A thin steel dust strip must be lifted over the carriage of a linear axis at every stroke. One ramp is needed at each end of the carriage.

Datum: x from the carriage's middle, z from the ramp's seat.

- Seat: x 12.5 to 20.5, 23.5 mm wide. A wall stands at x 12.5.
- Holes for location: 2.5 mm diameter, 5 deep, at x 15.5, y ±7.
- Screw wells of 6 mm diameter at x 14, y ±14 must stay open.
- Strip: 30 wide, 0.1 thick. Its underside follows a 50 mm radius whose top is at x 0.5, z 5.98, as far as x 17.6. There it straightens, and at x 20.5 it lies 0.14 mm above that radius.
- The strip presses down with a few newtons and slides at 500 mm/s. The strip and a cap above keep the ramp in place.
- Dry running, dust; changed as a wear part without tools.
- 3,000 a year.

Steel sliding dry at 500 mm/s asks for acetal, and 3,000 small curved pieces a year pay for a simple two-plate mould.

The top is cut to the strip's own 50 mm radius, so the strip rests on a surface and not on an edge. It bears from x 12.8 to 17.6; from there it rises clear of the top, by 0.14 mm at the outer end. Over the ramp's length the height falls from 4.4 to 1.8 mm.

It is 21 mm wide. That supports the strip's middle and stays 0.5 mm clear of the screw wells. Lengthwise it fills the seat but for 0.3 mm at the wall.

Two pegs, 2.3 mm in diameter and 4 mm long, drop into the 2.5 mm holes. The slip fit is enough, since strip and cap keep the ramp down, and it lifts out by hand. The peg ends are chamfered for entry.

The mould parts at the underside. The ramp's walls have 1° of draft, and the gate sits at the thick end.

The model, in build123d:

```python
"""Strip guide. A ramp whose top is the crown of the strip's bow; it stands on z = 0 with its pegs below."""

import math
from build123d import *

LEAD_IN = 0.4  # chamfer at the pegs' ends
BODY_H = 40.5
STRIP_W = 30
STRIP_T = 0.1
STRIP_Z = BODY_H - STRIP_T
BOW_FOOT_R, BOW_CROWN_R, BOW_ANGLE, BOW_FLAT = 70, 50, 20, 1  # the strip's way over the slider
_bow = math.radians(BOW_ANGLE)
BOW_RISE = (BOW_FOOT_R + BOW_CROWN_R) * (1 - math.cos(_bow)) + BOW_FLAT * math.sin(_bow)
BRIDGE_L = 25
STEP_L = 41
STEP_Z = 42
PEG_X = 15.5
PEG_Y = 7
PEG_D = 2.3
PEG_L = 4
RAMP_W, RAMP_X0 = 21, BRIDGE_L / 2 + 0.3
DRAFT = 1
DOWN = (Align.CENTER, Align.CENTER, Align.MAX)

with BuildPart() as guide:
    with BuildSketch():
        with Locations((RAMP_X0, 0)):
            RectangleRounded(STEP_L / 2 - RAMP_X0, RAMP_W, 1, align=(Align.MIN, Align.CENTER))
    extrude(amount=BOW_RISE, taper=DRAFT)
    with Locations((BOW_FLAT / 2, 0, STRIP_Z + BOW_RISE - BOW_CROWN_R - STEP_Z)):
        Cylinder(BOW_CROWN_R, STRIP_W, rotation=(90, 0, 0), mode=Mode.INTERSECT)
    with Locations((PEG_X, -PEG_Y), (PEG_X, PEG_Y)):
        Cylinder(PEG_D / 2, PEG_L, align=DOWN)
    chamfer(guide.edges().group_by(Axis.Z)[0], LEAD_IN)

result = guide.part
```
